House the electronics of a remote-controlled mower, on a steel tray that is rained on and shaken. From the housing's centre, the tray offers M8 threads 71 mm behind and 80 mm ahead, 172 mm to either side. There is room for 104 mm behind, 147 mm ahead and 233 mm to either side. Behind, the limit is the tray's lip, 18 mm high; glands and cables may pass over it. Inside go two motor controllers of 84 × 66 × 45 mm with M4 fixings 100 mm apart; four modules up to 36 × 74 × 62 mm with M4 fixings 52 mm apart; and a 110 × 72 mm board with M3 fixings on 100 × 62 mm. Eighteen cables enter, nine from behind, five from ahead and two from each side; six need M16 glands and twelve M12. A separate lid with a 3 mm foam gasket closes 100 mm above the tray and is screwed on from the sides with M4. 300 a year.

With 300 a year and eighteen cable entries, a folded box beats any tooled housing. It is 1.5 mm DC01, laser cut and folded, 192 × 380 mm, with its corners welded shut against rain.

The rim stands 98 mm high, so the lid squeezes the 3 mm gasket to 2 mm. All glands go through the walls, at least 32 mm above the base, so the lid lifts off without a cable and water on the tray stays below the entries. They sit at staggered heights, which keeps nine in one wall apart. Holes are 0.3 mm over the thread.

The floor has twelve holes for pressed-in M4 studs and four for the board's standoffs, so everything is fitted on the bench from above. Four 9 mm holes take the M8 bolts. Water on the tray would creep up through these holes and the four open standoffs, however high the glands sit. So a 3 mm bead of neutral-cure silicone goes round each of the eight, under the floor, and the box is bolted down while it is wet, which squeezes the beads flat. Whoever takes the box off has to cut them and lay new ones. Near the rim, four holes take M4 clinch nuts for the lid's screws.

The part in FreeCAD (millimetres):

```python
"""Control box. x forward, y to the left, z up; the housing's centre is at x = 456, y = 0, and the tray's top at z = 442."""

import FreeCAD as App
import Part
from FreeCAD import Vector

X, Y, Z = Vector(1, 0, 0), Vector(0, 1, 0), Vector(0, 0, 1)
CLEAR = {3: 3.4, 4: 4.5, 5: 5.5, 6: 6.6, 8: 9, 10: 11, 12: 13.5, 16: 17}  # clearance holes, ISO 273
CLINCH = {4: (5.4, 7.9, 2), 6: (8.7, 11, 4)}  # self-clinching nuts: hole, body, height
SEAM = 0.5  # gap of a welded sheet seam
STAY_Z = 440
TRAY_T = 4
TRAY_Z = STAY_Z + TRAY_T / 2
SKIN_T = 1.5
BOX_X = (360, 552)
BOX_Y = 190
BOX_H = 100
LID_SCREWS = (400, 535)
BOX_BOLTS = [(x, y) for x in (385, 536) for y in (-172, 172)]
MODULES = {  # middle, size, stud spacing along x
    "Motor controller": ([(466, -150), (466, 150)], (84, 66, 45), 100), "Current sensor": ([(402, -20)], (36, 30, 45), 52), "Contactor": ([(402, 45)], (36, 46, 62), 52),
    "Converter": ([(505, 75)], (36, 74, 40), 52), "Receiver": ([(505, 2)], (36, 60, 22), 52)}
BOARD_AT = (492, -70)
BOARD_HOLES = [(x, y) for x in (-50, 50) for y in (-31, 31)]
GLAND_LOW, GLAND_MID, GLAND_HIGH = (TRAY_Z + 32, TRAY_Z + 51, TRAY_Z + 68)
GLAND_WALLS = [  # the way out, and a gland for each cable: place along the wall, height, thread
    (-X, {"right motor": (-170, GLAND_LOW, 16), "minus": (-138, GLAND_LOW, 16), "plus": (-106, GLAND_LOW, 16), "stop": (-122, GLAND_HIGH, 12), "sensor": (-14, GLAND_LOW, 12),
          "engine": (12, GLAND_HIGH, 12), "generator plus": (45, GLAND_LOW, 16), "generator minus": (122, GLAND_LOW, 16), "left motor": (170, GLAND_LOW, 16)}),
    (X, {"clutch": (-118, GLAND_HIGH, 12), "servo": (-20, GLAND_MID, 12), "pack plus": (45, GLAND_MID, 12), "valves": (97, GLAND_HIGH, 12), "pack minus": (124, GLAND_LOW, 12)}),
    (-Y, {"board plus": (498, GLAND_MID + 8, 12), "board minus": (524, GLAND_MID + 8, 12)}), (Y, {"aerial": (470, GLAND_HIGH, 12), "key": (496, GLAND_HIGH, 12)})]


def rod(at, way, d, length):
    return Part.makeCylinder(d / 2, length, at, way)


def side(a, b, wall, thick, radius):
    """A wall and its bend, on the floor's edge from a to b; the floor lies to the left of the edge."""
    run = (b - a).normalize()
    out = run.cross(Z)
    back = radius + thick

    gap = thick + SEAM / 2
    low, high = a + run * gap, b - run * gap
    corners = [low + Z * back, high + Z * back, high + Z * wall, low + Z * wall]
    sheet = Part.Face(Part.makePolygon(corners + corners[:1])).extrude(out * -thick)

    relief = thick  # where bends meet
    start = a + run * (back + relief) - out * back
    end = b - run * (back + relief) - out * back
    corners = [start, end, end + Z * thick, start + Z * thick]
    bend = Part.Face(Part.makePolygon(corners + corners[:1])).revolve(start + Z * back, run * -1, 90)
    return [sheet, bend]


def pan(xs, y, z, wall, thick, radius):
    """Bent sheet: a floor and four walls, with open seams at the corners."""
    back = radius + thick
    floor = [Vector(xs[0], -y, z), Vector(xs[1], -y, z), Vector(xs[1], y, z), Vector(xs[0], y, z)]
    plate = Part.makeBox(xs[1] - xs[0] - 2 * back, 2 * (y - back), thick, Vector(xs[0] + back, -y + back, z))
    parts = []
    for a, b in zip(floor, floor[1:] + floor[:1]):
        parts += side(a, b, wall, thick, radius)
    return plate.multiFuse(parts).removeSplitter()


def pierce(at, way, d, deep=SKIN_T):
    length = 2 * deep + 1
    return rod(at - way * (length / 2), way, d, length)


def on_wall(out, s, z):
    return Vector(BOX_X[out.x > 0], s, z) if out.x else Vector(s, out.y * BOX_Y, z)


MODULE_STUDS = [(x + way * apart / 2, y) for middles, _, apart in MODULES.values() for x, y in middles for way in (-1, 1)]
LID_SCREW_Z = TRAY_Z + BOX_H - 10

box = pan(BOX_X, BOX_Y, TRAY_Z, BOX_H - 2, SKIN_T, SKIN_T)

holes = []
# under the floor, a bead of sealant goes round each bolt hole and standoff
for points, d in ((MODULE_STUDS, 4), (BOX_BOLTS, CLEAR[8]), ([(BOARD_AT[0] + x, BOARD_AT[1] + y) for x, y in BOARD_HOLES], 4.2)):
    for x, y in points:
        holes.append(pierce(Vector(x, y, TRAY_Z), Z, d))
for x in LID_SCREWS:
    holes.append(rod(Vector(x, -BOX_Y - 1, LID_SCREW_Z), Y, CLINCH[4][0], 2 * BOX_Y + 2))
for out, glands in GLAND_WALLS:
    for s, z, d in glands.values():
        holes.append(pierce(on_wall(out, s, z), out, d + 0.3))

result = box.cut(holes)
Part.show(result)
```
